- Axle for a loose gear under the deck of a robot hand.
- The gear is brass, 6 wide, with a 14 bore. It shares its design with keyed gears, so a keyway reaches 8.1 from its centre. It runs 0.2 under the deck.
- The deck is aluminium, 8 thick; its upper side must stay unbroken.
- A servo's flat top lies 9 below the deck's underside, partly under this gear.
- The gear meshes on two opposite sides, 11 from its centre, and passes up to 3 N m.
- It turns slowly, through a quarter turn.
- 400 a year.

Both meshes push the same way, so the pin sees 2 x 3 / 0.011 = 545 N, centred 3.2 below the deck. It can only be held from above, as a cantilever.

A peg 6.03 across and 5 long is pressed into a blind 6 mm hole in the deck, which keeps the top closed. At its root the bending stress is 32 x 545 x 3.2 / (π x 6³) = 82 MPa, comfortable for free-cutting steel.

The journal is 13.95 across, giving 0.05 of play in the gear, and 6.3 long, so the gear floats by 0.3. Its shoulder seats on the deck and sets that length.

The head is 17 across, enough to cover the keyway's 8.1. At 2 thick it ends 8.3 below the deck, 0.7 clear of the servo. Everything is round about one axis, so the pin is turned complete from bar.

The model, in build123d:

```python
"""Idler pin."""

from build123d import *

LEAD = 0.5  # lead-in chamfer
PRESS = 0.03
GEAR_W = 6
GEAR_BORE = 14
GEAR_GAP = 0.2
IDLER_PEG, IDLER_DEEP, IDLER_HEAD, RUN = 6, 5, 17, 0.05


def turned(profile, axis=Axis.Z, mode=Mode.ADD):
    """Revolves corners (radius, place along the axis); a third number rounds that corner."""
    corners = [(p[0], p[1]) if axis == Axis.Z else (p[1], p[0]) for p in profile]
    with BuildSketch(Plane.XZ) as section:
        with BuildLine():
            Polyline(*corners, close=True)
        make_face()
        for corner, p in zip(corners, profile):
            if len(p) > 2:
                fillet(section.vertices().sort_by_distance((*corner, 0))[0], p[2])
    revolve(section.sketch, axis, mode=mode)


def idler_profile():
    """From the peg's end to the head; z = 0 is the deck's underside."""
    peg, journal, low = (IDLER_PEG + PRESS) / 2, (GEAR_BORE - RUN) / 2, -GEAR_W - 1.5 * GEAR_GAP
    return [(peg - LEAD, IDLER_DEEP), (peg, IDLER_DEEP - LEAD), (peg, 0), (journal, 0), (journal, low), (IDLER_HEAD / 2, low), (IDLER_HEAD / 2, low - 2)]


outside = idler_profile()
with BuildPart() as pin:
    turned([*outside, (0, outside[-1][1]), (0, IDLER_DEEP)])

result = pin.part
```
